The front edge of our mower deck needs a rigid rim that holds a rubber skirt and stiffens the plate. The deck plate is 3 mm steel. Its front edge is an arc of 783 mm radius and spans 427 mm either side of the centre line.

Heights from the plate's upper face: the blades cut at -61 mm and tall grass has to get in, so nothing rigid below -30. With the deck fully raised, a frame tube comes down to +42; stay under +40. The skirt is 4 mm rubber, hangs on the outside and reaches far lower. It wears out, so the depot must be able to change it from above, without reaching in under the deck. Its eleven M6 bolts sit at 6.3 degree steps, centred, at +22.

Hirers will run this edge into posts: 230 kg at 3 km/h. A dent is acceptable. Wet grass, stones. 300 a year.

A curved strip on edge, welded to the plate, does both jobs: with the plate it forms a T, which is much stiffer than the bare 3 mm edge. In a post strike the plate behind it takes the push edge-on. The strip's free edges may dent, which is allowed.

I make it from 3 mm S235, the plate's own thickness, laser-cut flat with its holes and then rolled to 783 mm inside radius, so it lies against the plate's edge over the whole 66 degrees.

It is 59 mm high, from -25 to +34 mm. The lower edge leaves 36 mm of open height above the blades, closed only by rubber, so standing grass gets in. The upper edge passes the frame tube with 8 mm to spare. The bolt holes, 6.6 mm, are in the part above the plate. The nuts therefore sit on top of the deck, where a spanner reaches them and clippings don't. The strip is powder coated with the welded deck.

CAD program (FreeCAD, mm):

```python
"""Deck bow. z is the height above the ground at 99 mm cutting height: the deck plate's upper face lies at z = 160. The arc is centred on the z axis; x points forward."""

import math
import FreeCAD as App
import Part
from FreeCAD import Vector

CLEAR = {3: 3.4, 4: 4.5, 5: 5.5, 6: 6.6, 8: 9, 10: 11, 12: 13}  # clearance holes
CRANK_Y = 431
DECK_T = 3
HANGER_T = 8
DECK_HALF = CRANK_Y - HANGER_T / 2
BOW_R = 783
BOW_Z = (135, 194)
BOW_ANGLE = math.degrees(math.asin(DECK_HALF / BOW_R))
SKIRT_BOLTS, SKIRT_PITCH, SKIRT_BOLT_Z = 11, 6.3, 182


def polar(r, angle):
    return r * math.cos(math.radians(angle)), r * math.sin(math.radians(angle))


SKIRT_ANGLES = [(k - (SKIRT_BOLTS - 1) / 2) * SKIRT_PITCH for k in range(SKIRT_BOLTS)]


def rod(d, start, end):
    axis = end - start
    return Part.makeCylinder(d / 2, axis.Length, start, axis)


r = BOW_R
t = DECK_T
zs = BOW_Z
angle = BOW_ANGLE

base = Vector(0, 0, zs[0])
up = Vector(0, 0, 1)
height = zs[1] - zs[0]

outer = Part.makeCylinder(r + t, height, base, up, 2 * angle)
inner = Part.makeCylinder(r, height, base, up, 2 * angle)
strip = outer.cut(inner)
strip.rotate(Vector(0, 0, 0), up, -angle)

for a in SKIRT_ANGLES:
    start = Vector(*polar(r - 1, a), SKIRT_BOLT_Z)
    end = Vector(*polar(r + t + 1, a), SKIRT_BOLT_Z)
    strip = strip.cut(rod(CLEAR[6], start, end))

result = strip
Part.show(result)
```
